The right-hand track of a firefighting robot runs round wheels and sprung arms that must not catch hoses, clothing or rubble from the side. This guard covers them.

Positions run rearward from the sprocket's axis, and up from the floor, in mm.
- Sprocket axis at (0, 312); front idler axis at (-541, 201); rear wheel axis at (296, 88).
- Five M5 fixing points at (-318, 218), (-318, 173), (2, 226), (64, 210) and (185, 200), with their seats in one vertical plane.
- The track's outer edge runs 17 mm inboard of that plane.
- Behind the guard, the heads of the frame's M10 bolts end 1.1 mm inboard of that plane; the foremost is at (-461, 238).
- The tensioner with its screw, from 208 to 323 along and up to 108 high, must stay reachable.
- A 100 N push at the front end must not bring the guard onto the track.
- It scrapes door posts and is washed down. 100 a year.

The guard follows the track's triangle in one sheet, about 877 x 251 mm. I choose 3.04 mm aluminium for low mass and because it doesn't rust where door posts scrape off the paint. It is laser cut, folded, brushed at the edges and powder coated.

The front end overhangs its last screws by 268 mm. A flat sheet would come to rest on the foremost bolt head, 125 mm behind the front end, and the end would bend roughly 8 mm under 100 N. That stays off the track, but is limp for a guard that scrapes door posts. A lip folded inward along both upper edges cuts that to an estimated 3 mm, if the screws hold the sheet flat. The lip reaches 13 mm behind the seats and leaves 4 mm to the track, so the push is to be tested.

The lower edge runs 120 mm above the floor, 12 mm over the tensioner, so the road wheels stay open below it. The corners are rounded, the apex with 90 mm, so that hoses slide off. Five 5.5 mm holes take the M5 screws.

The model, in build123d:

```python
"""Side plate right. x runs rearward from 140 mm ahead of the sprocket's axis, y from the robot's middle to the right, z up from the floor."""

import math
from functools import cache
from build123d import *

def heading(degrees):
    return math.cos(math.radians(degrees)), math.sin(math.radians(degrees))


SHEET = 3.04
PLATE = 4.76
HULL_HALF = 235
FRAME_GAP = 135
TRACK_Y = HULL_HALF + PLATE + FRAME_GAP / 2
FRAME_OUT = FRAME_GAP / 2 + PLATE
GUARD_LINE = [(-462, 233), (-377, 120), (392, 120), (434, 154), (151, 375)]
GUARD_RADII = (22, 10, 10, 6, 90)
GUARD_SCREWS = [(-178, 218), (-178, 173), (142, 226), (204, 210), (325, 200)]
GUARD_GAP = 7.5
GUARD_Y = TRACK_Y + FRAME_OUT + GUARD_GAP + SHEET


def pierce(plane, points, d, reach=6):
    """Round holes through the sheet that lies at a plane."""
    with Locations(*[Location(Plane(plane) if isinstance(plane, Location) else plane) * (p if isinstance(p, Location) else Pos(*p)) for p in points]):
        Cylinder(d / 2, 2 * reach, mode=Mode.SUBTRACT)


def outline(points, radius=0, plane=Plane.XY):
    """A polygon with rounded corners: one radius, or one for each corner."""
    radii = radius if isinstance(radius, (tuple, list)) else [radius] * len(points)
    turn = sum(a[0] * b[1] - a[1] * b[0] for a, b in zip(points, [*points[1:], points[0]]))
    with BuildSketch(plane) as shape:
        Polygon(*points[::1 if turn > 0 else -1], align=None)
        for corner, r in zip(points, radii):
            if r:
                fillet(shape.vertices().sort_by_distance((*corner, 0))[0], r)
    return shape.sketch


def fold(a, b, out, normal, t, length=0, angle=90):
    """A bend along the edge a to b of a sheet's outer face, away from its normal, and a flat of this length after it."""
    a, b, out, normal = (Vector(v) for v in (a, b, out, normal))
    c, s = heading(angle)
    with BuildSketch(Plane(a - normal * 2 * t, out, out.cross(normal))) as section:
        with BuildLine():
            outer, inner = CenterArc((0, 0), 2 * t, 90 - angle, angle), CenterArc((0, 0), t, 90 - angle, angle)
            Line(outer @ 1, inner @ 1)
            Polyline(inner @ 0, *([inner @ 0 + Vector(c, -s) * length, outer @ 0 + Vector(c, -s) * length] if length else []), outer @ 0)
        make_face()
    extrude(section.sketch, (b - a).length, dir=(b - a).normalized())


@cache
def make_side_plate_left():
    nose, _, _, tail, apex = (Vector(x, -GUARD_Y, z) for x, z in GUARD_LINE)
    with BuildPart() as plate:
        extrude(outline(GUARD_LINE, GUARD_RADII, Plane.XZ.offset(GUARD_Y)), -SHEET)
        for a, b, clear in ((nose, apex, (36, 45)), (apex, tail, (45, 12))):  # a stiffening lip along each upper edge
            way = (b - a).normalized()
            fold(a + way * clear[0], b - way * clear[1], (-way.Z, 0, way.X), (0, -1, 0), SHEET, 10)
        pierce(Plane.XZ.offset(GUARD_Y), GUARD_SCREWS, 5.5)
    return plate.part


with BuildPart() as plate:
    mirror(make_side_plate_left(), Plane.XZ)

result = plate.part
```
